- Job: the hinge bearing of a plate-loaded leg lever on a weight bench.
- It turns on the plain shank of an M12 bolt.
- The bolt spans a steel fork whose ears are 55 mm apart inside; the lever swings between them.
- It is welded crosswise through the lever, a round tube 50.8 mm across with a 1.5 mm wall, and centred on it.
- Load: about 1 kN, in slow swings of 90 degrees or more.
- The lever is powder coated after welding.
- 20,000 a year.

A bolt running directly in the lever's 1.5 mm walls would wear them oval. A bush spreads 1 kN over its whole length: 1,000 / (12 x 54) = 1.5 MPa, low enough for plain steel on steel at this pace.

I use stock mild steel tube, 17.2 mm outside with a 2.3 mm wall. Its bore comes out at 12.6 mm and fits the shank without reaming, so sawing to length is the only cut. The wall is also thick enough to weld to the thinner lever.

At 54 mm long it leaves 0.5 mm to each ear. It stands 1.6 mm out of the lever on both sides, so its ends, and not the weld or the painted tube, run against the fork.

CAD program (CadQuery, mm):

```python
"""Lever bush."""

import cadquery as cq

BUSH = (17.2, 2.3)
PLAY = 0.5
FORK_IN = 55

diameter, wall = BUSH
length = FORK_IN - 2 * PLAY

result = (
    cq.Workplane("XY", origin=(0, 0, -length / 2))
    .circle(diameter / 2)
    .circle(diameter / 2 - wall)
    .extrude(length)
)
```
